Four rounded corners close the robot's lower body above its lamp blocks. Design that short piece.

Use the centre of the corner's arc as datum. The neighbouring walls end at the two planes through it, at 0° and 90°; their outer faces are 45 mm away and their skins are 1.5 mm thick. The lamp block's top is at height 251 mm and the deck's underside at 274.5 mm. One M4 x 60 screw comes down through the deck at 35 mm radius, on the diagonal, and passes on into the lamp block and the corner post beneath. It clamps with up to 1 kN.

That post is 86 mm tall and needs the same outside and the same screw axis, so tooling can be shared. The visible surface should match anodised aluminium walls. 400 a year.

Alone, four 23.5 mm pieces a robot would never pay for a die. With the post below, each robot uses 438 mm of the same section, about 44 m a year, and an extrusion makes sense. It is 6063, sawn to 23.5 mm and anodised to match the walls.

The section is a quarter ring of 45 mm radius with a 1.5 mm skin, flush with both walls. At each end a rib turns 10 mm inward and stiffens the edge beside the seam.

The screw runs in a round port, 7.5 mm across, tied to the skin by a 1.5 mm web. The die leaves it with a 3.3 mm core, right for tapping M4; here the screw only passes, so the core is drilled out to 4.5 mm. That leaves 28 mm² of metal around it, and 1 kN of clamp makes 35 MPa even if the skin takes none.

The part in CadQuery (millimetres):

```python
"""Upper corner. Z = 0 is the lamp block's top, at height 251 mm."""

import math
import cadquery as cq

CORNER_R = 45
DECK_TOP, DECK_T = 276, 1.5
WALL_TOP = DECK_TOP - DECK_T
CLEAR = {2.2: 2.6, 3: 3.4, 4: 4.5, 5: 5.5, 6: 6.6}  # clearance holes, ISO 273
LIGHT_BLOCK_Z = (230, 251)
SKIN = 1.5
PORT_R = 35
PORT_D = 7.5
CORNER_FLANGE = 10
PORT_XY = PORT_R * math.cos(math.radians(45))

HEIGHT = WALL_TOP - LIGHT_BLOCK_Z[1]
INNER_R = CORNER_R - SKIN
RIB_END = CORNER_R - SKIN / 2  # flanges and rib end inside the curved wall
FLANGE_START = CORNER_R - CORNER_FLANGE
COS45 = math.cos(math.radians(45))

wall = (
    cq.Workplane("XY")
    .moveTo(CORNER_R, 0)
    .threePointArc((CORNER_R * COS45, CORNER_R * COS45), (0, CORNER_R))
    .lineTo(0, INNER_R)
    .threePointArc((INNER_R * COS45, INNER_R * COS45), (INNER_R, 0))
    .close()
    .extrude(HEIGHT)
)

flange_x = (
    cq.Workplane("XY")
    .box(RIB_END - FLANGE_START, SKIN, HEIGHT, centered=False)
    .translate((FLANGE_START, 0, 0))
)
flange_y = (
    cq.Workplane("XY")
    .box(SKIN, RIB_END - FLANGE_START, HEIGHT, centered=False)
    .translate((0, FLANGE_START, 0))
)
rib = (
    cq.Workplane("XY")
    .box(RIB_END - PORT_R, SKIN, HEIGHT, centered=(False, True, False))
    .translate((PORT_R, 0, 0))
    .rotate((0, 0, 0), (0, 0, 1), 45)
)

port = cq.Workplane("XY", origin=(PORT_XY, PORT_XY, 0))

corner = (
    wall.union(flange_x)
    .union(flange_y)
    .union(rib)
    .union(port.circle(PORT_D / 2).extrude(HEIGHT))
    .cut(port.circle(CLEAR[4] / 2).extrude(HEIGHT))
)

result = corner
```
